On a pool robot, a TPU track runs outside the body and round the end of each brush roller. This part carries the roller's outer end. Four per robot, 80,000 a year.

Datum: robot's centre line (x), mid-length (y), roller axis (height 0).
- It is fixed to two chassis bosses that end at x = 158, y = 90 and 104, height 0, with pilots for 4.2 mm screws driven from outside.
- The track fills x = 161 to 183. Inside its loop, at those bosses, heights -21 to +28 are free.
- The roller turns at 53 rpm on the axis y = 169. Its hub bore is 11 mm at the outer end (x = 185.8), narrowing to 10.4 at x = 158.
- A side plate lies against the outside at x = 189.5, with 4.2 mm screws at y = 128 and 169.
- The track can pull the roller toward mid-length with 305 N at x = 172.
- Chlorinated water and sand; no grease.

The part has to reach through the track's loop, past its edge and back in to the roller. It is one PP-GF30 moulding: a box foot inside the loop, a 3 mm arm outside the track, and a journal pointing inward.

The journal is 10.6 mm at its root and tapers with the hub's bore, so the play stays about 0.4 mm along its length. Water lubricates it.

The arm is thin and would bend easily if the pull acted on the journal's middle. The long roller keeps the journal in line, so the load moves to its root and runs along the arm: about 280 N on 34 x 3 mm, or under 3 MPa.

The foot is hollow, with 2.5 mm walls and a 3 mm floor, and open outward for the screwdriver. If the side plate took nothing, the farther foot screw would see about 0.4 kN. Pilots in the arm's boss and in the journal take the side plate's screws.

CAD program (FreeCAD, mm):

```python
"""End bracket. It reaches round the track and carries the outer end of a roller.
Drawn with the robot's y along X, height along Y and x, outward, along Z."""

import math
import FreeCAD as App
import Part
from FreeCAD import Vector

DRAFT = 0.6  # degrees, on all but the arm's edge and the foot's screw holes
WALL = 2.5
PILOT, CLEAR = 3.2, 4.5  # holes for the 4.2 self-tapping screws
LEAD = 0.5  # the chamfer that leads a bore, a seat or a shaft's end in
ROLLER_Y = 169
BRACKET_X = 186.5
SIDE_PLATE_X = 189.5
BRACKET_FOOT = 158
BRACKET_SCREWS_Y, PLATE_SCREWS_Y = (90, 104), (128, ROLLER_Y)


def rect(u0, u1, v0, v1, r=0):
    return [(u0, v0, r), (u1, v0, r), (u1, v1, r), (u0, v1, r)]


def outline(corners, h, inset=0):
    """A closed wire at height h through convex, counterclockwise corners (u, v, radius), moved inward by inset."""
    points = [Vector(u, v, h) for u, v, r in corners]
    bends = []
    for k, corner in enumerate(corners):
        come = (points[k] - points[k - 1]).normalize()
        go = (points[(k + 1) % len(points)] - points[k]).normalize()
        turn = come.getAngle(go)
        at = points[k] + Vector(0, 0, 1).cross(come + go) * (inset / (1 + come.dot(go)))
        r = corner[2] - inset if corner[2] else 0
        leg = r * math.tan(turn / 2)
        middle = at + (go - come).normalize() * (r * (1 / math.cos(turn / 2) - 1)) if r else None
        bends.append((at - come * leg, middle, at + go * leg))
    edges = []
    for (start, middle, end), following in zip(bends, bends[1:] + bends[:1]):
        if middle is not None:
            edges.append(Part.Arc(start, middle, end).toShape())
        edges.append(Part.LineSegment(end, following[0]).toShape())
    return Part.Wire(edges)


def prism(corners, h0, h1, draft=DRAFT, inset=0):
    """The outline carried from height h0 to h1, narrowing by the draft as it goes."""
    narrowed = inset + abs(h1 - h0) * math.tan(math.radians(draft))
    return Part.makeLoft([outline(corners, h0, inset), outline(corners, h1, narrowed)], True, True)


def peg(d, h0, h1, at=(0, 0), draft=DRAFT):
    """A round of diameter d at height h0, narrowing by the draft toward h1."""
    base, direction, length = Vector(at[0], at[1], h0), Vector(0, 0, math.copysign(1, h1 - h0)), abs(h1 - h0)
    if draft:
        return Part.makeCone(d / 2, d / 2 - length * math.tan(math.radians(draft)), length, base, direction)
    return Part.makeCylinder(d / 2, length, base, direction)


def pin(d, h0, h1, at=(0, 0), draft=DRAFT, size=LEAD):
    """A peg whose end at h1 is chamfered."""
    round_ = peg(d, h0, h1, at, draft)
    return round_.makeChamfer(size, [e for e in round_.Edges if abs(e.CenterOfMass.z - h1) < 0.01])


foot, screws = rect(BRACKET_SCREWS_Y[0] - 10, BRACKET_SCREWS_Y[1] + 10, -15, 15, 4), [(y, 0) for y in PLATE_SCREWS_Y]

arm = [(78, -17, 5), (140, -17, 30), (ROLLER_Y + 15, -14, 13), (ROLLER_Y + 15, 14, 13), (140, 17, 30), (78, 17, 5)]
bracket = prism(arm, BRACKET_X, SIDE_PLATE_X, draft=0)
bracket = bracket.fuse(prism(foot, BRACKET_X, BRACKET_FOOT)).removeSplitter()
bracket = bracket.cut(prism(foot, SIDE_PLATE_X, BRACKET_FOOT + 3, inset=WALL))
bracket = bracket.fuse(prism(rect(BRACKET_SCREWS_Y[1] + 9, PLATE_SCREWS_Y[0] - 3, -1.2, 1.2), BRACKET_X, 178))
bracket = bracket.fuse(peg(9, BRACKET_X, 177, screws[0]))
bracket = bracket.fuse(pin(10.6, BRACKET_X, 163, screws[1]))  # the roller's journal
bracket = bracket.removeSplitter()
bracket = bracket.cut(peg(PILOT, SIDE_PLATE_X, 177, screws[0]))
bracket = bracket.cut(peg(PILOT + 0.2, SIDE_PLATE_X, 163, screws[1]))
for y in BRACKET_SCREWS_Y:
    bracket = bracket.cut(peg(CLEAR, BRACKET_FOOT, BRACKET_FOOT + 3, (y, 0), draft=0))

result = bracket.removeSplitter()
Part.show(result)
```
